Each of the twelve teeth of a servo stator, spaced 30° apart, needs an insulator that carries ten turns of 1.6 mm wire at up to about 110 °C, which makes 72,000 a year. Heights run outward from the tooth's root at radius 23.8 mm and lengths rearward from the core's front face: the tooth is 5.7 mm wide and 48 mm long, or 48.5 with an extra sheet, and a yoke slides on from the front with its inner flats at height 10.4 mm and a slot for the tooth to height 11.1 mm. A ring board 1.6 mm thick lies at 59.1 mm, with a 3.1 mm wide notch at the tooth's root and holes for the two wire ends at height 11.1 mm, 4.6 mm to either side; a brake begins at 67 mm, the tube round the stator has an inner radius of 38 mm behind the core, and the front is free for 10 mm.

The insulator has to be thin, stiff and flame retardant, so I mould it in PBT-GF30 V0.

The barrel's wall is 0.8 to 0.9 mm and its window 48.6 mm long, which accepts the extra sheet. Its round ends let the stiff wire bend without a sharp corner. The inner cheek is 12.4 mm wide and leaves about 0.3 mm to its neighbour at 30°. A radius of 0.45 mm joins barrel and cheeks.

Everything at the front stays below the yoke's flats at 10.4 mm, except a narrow ramp that runs in the yoke's slot and leads it onto the tooth. At the rear, where the yoke does not pass, two forks stand 1.9 mm higher. Their gaps, 1.55 mm at the foot and 1.58 mm at the wire's middle, grip the wire's ends in line with the board's holes, and a 3 mm peg enters the board's notch.

The mould's core forms the window and two slides form the room for the wire.

The model, in CadQuery:

```python
"""Bobbin. Z is the height from the tooth's root; Y runs rearward from the window's middle, 24.3 mm behind the core's front face."""

import math
import cadquery as cq

SHEET = 0.5
SHEETS = 96
STACK = SHEET * SHEETS
TOOTH_W, TOOTH_ROOT, TOOTH_END = 5.7, 23.8, 34.9
BOARD_T = 1.6
WIRE_D = 1.6
BOBBIN_WALL, BOBBIN_CHEEK, BOBBIN_H, BOBBIN_PLAY = 0.9, 0.95, 10.3, 0.1
BOBBIN_R = BOBBIN_WALL / 2  # between barrel and cheeks; the wire's own radius clears it
INNER_CHEEK, OUTER_CHEEK = (12.4, 6.5), (15.2, 8.5)  # width, and reach before the stack
BOBBIN_REAR, TAIL_BEND = 10.5, 6.5  # reach behind the window, and the length in which the wire's ends rise to their forks
FORK_H, FORK_GRIP = 1.9, 0.05
PEG_W, PEG_L, RAMP_L = 3, 5, 6  # a peg locates the connection board, and a ramp leads the yoke onto the tooth
BARREL_R = (TOOTH_W + BOBBIN_PLAY) / 2 + BOBBIN_WALL
BARREL_L = STACK + SHEET + BOBBIN_PLAY  # between the centres of its round ends; the stack may come out a sheet longer
BOBBIN_DRAFT = 0.55


def lean(depth, angle=BOBBIN_DRAFT):
    return depth * math.tan(math.radians(angle))


def outline(points):
    """A sketch through corners (u, v), each rounded if it has a radius as its third number."""
    corners = [p[:2] for p in points]
    sketch = cq.Sketch().polygon(corners + corners[:1])
    for u, v, radius in [p for p in points if len(p) > 2]:
        sketch = sketch.reset().vertices(cq.selectors.NearestToPointSelector((u, v, 0))).fillet(radius)
    return sketch.reset()


BARREL_END = BARREL_L / 2
BOBBIN_END = BARREL_END + BOBBIN_REAR
FORK_X = BARREL_R + WIRE_D / 2


def symmetric(half):
    """A whole outline from its corners on the side of +X."""
    return half + [(-p[0], *p[1:]) for p in half[::-1]]


def bobbin_barrel():
    return cq.Workplane("XY").slot2D(BARREL_L + 2 * BARREL_R, 2 * BARREL_R, 90).extrude(BOBBIN_H)


def bobbin_cores():
    """The tooth's window, and a hollow in each round end up to the outer cheek."""
    depth = BOBBIN_H - BOBBIN_CHEEK
    spread = lean(depth)  # the cores are widest at z = 0
    hollows = (
        cq.Sketch()
        .slot(BARREL_L, TOOTH_W - 0.2 + 2 * spread, angle=90)
        .rect(2 * BARREL_R, BARREL_L + 2 * BOBBIN_WALL + 0.2 - 2 * spread, mode="s")
        .vertices()
        .fillet(0.4 + spread)
        .reset()
    )
    spread = lean(BOBBIN_H)
    window = cq.Workplane("XY").rect(TOOTH_W + BOBBIN_PLAY + 2 * spread, BARREL_L + 2 * spread)
    return [
        cq.Workplane("XY").placeSketch(hollows).extrude(depth, taper=BOBBIN_DRAFT),
        window.extrude(BOBBIN_H, taper=BOBBIN_DRAFT),
    ]


(inner, inner_reach), (outer, outer_reach) = INNER_CHEEK, OUTER_CHEEK
fork_at, prongs = BARREL_END + TAIL_BEND, WIRE_D - FORK_GRIP + BOBBIN_WALL
tongue, fork_side, thin = BARREL_R - 0.2, FORK_X + (prongs + BOBBIN_WALL) / 2 + 0.2, BOBBIN_CHEEK - lean(outer / 2)

inner_cheek = outline(symmetric([
    (inner / 2, -BARREL_END - inner_reach, 2),
    (inner / 2, BOBBIN_END, 1),
    (PEG_W / 2, BOBBIN_END),
    (PEG_W / 2, BOBBIN_END + BOARD_T + 1),
    (PEG_W / 4, BOBBIN_END + PEG_L),
]))
outer_cheek = outline(symmetric([
    (outer / 2, -BARREL_END - outer_reach, 2),
    (outer / 2, BARREL_END - 0.6, 1),
    (tongue, BARREL_END - 0.2),  # notched for the wire's ends
    (tongue, fork_at - 0.3),
    (fork_side, fork_at),
    (fork_side, BOBBIN_END),
]))
bobbin = cq.Workplane("XY").placeSketch(inner_cheek).extrude(BOBBIN_H / 2)
bobbin = bobbin.union(
    cq.Workplane("XY").placeSketch(outer_cheek).extrude(BOBBIN_H / 2).translate((0, 0, BOBBIN_H / 2))
)

room = [(0, BOBBIN_CHEEK), (outer / 2, thin), (outer / 2, BOBBIN_H - thin), (0, BOBBIN_H - BOBBIN_CHEEK), (-outer / 2, BOBBIN_H - thin), (-outer / 2, thin)]
winding = (
    cq.Workplane("XZ")
    .polyline(room)
    .close()
    .extrude(BARREL_L, both=True)  # the cheeks thin toward their edges
    .cut(bobbin_barrel())
    .edges("not |Z")
    .edges(cq.selectors.BoxSelector(
        (-BARREL_R - 0.2, -BARREL_END - BARREL_R - 0.2, 0),
        (BARREL_R + 0.2, BARREL_END + BARREL_R + 0.2, BOBBIN_H),
    ))
    .fillet(BOBBIN_R)
)
bobbin = bobbin.cut(winding).union(bobbin_barrel())
for core in bobbin_cores():
    bobbin = bobbin.cut(core)

# the window's rim
bobbin = (
    bobbin.faces("<Z")
    .edges(cq.selectors.BoxSelector(
        (-TOOTH_W / 2 - 0.3, -BARREL_END - 0.3, -0.1),
        (TOOTH_W / 2 + 0.3, BARREL_END + 0.3, 0.1),
    ))
    .chamfer(0.25)
)

forks = (
    cq.Sketch()
    .push([(x + side * prongs / 2, (fork_at + BOBBIN_END) / 2) for x in (-FORK_X, FORK_X) for side in (-1, 1)])
    .rect(BOBBIN_WALL, BOBBIN_END - fork_at - 0.6)
    .reset()
    .vertices()
    .fillet(0.2)
    .reset()
)
bobbin = bobbin.union(
    cq.Workplane("XY").placeSketch(forks).extrude(FORK_H, taper=1).translate((0, 0, BOBBIN_H))
)

# the ramp rises to the tooth's height and widens to its width
top = TOOTH_END - TOOTH_ROOT
ramp = (
    cq.Workplane("XY", origin=(0, 0, BOBBIN_H))
    .polyline(symmetric([(TOOTH_W / 4, -BARREL_END - RAMP_L), (TOOTH_W / 2, -BARREL_END)]))
    .close()
    .extrude(top - BOBBIN_H)
    .intersect(
        cq.Workplane("YZ")
        .polyline([(-BARREL_END - RAMP_L, BOBBIN_H), (-BARREL_END, top), (-BARREL_END, BOBBIN_H)])
        .close()
        .extrude(TOOTH_W, both=True)
    )
)

result = bobbin.union(ramp)
```
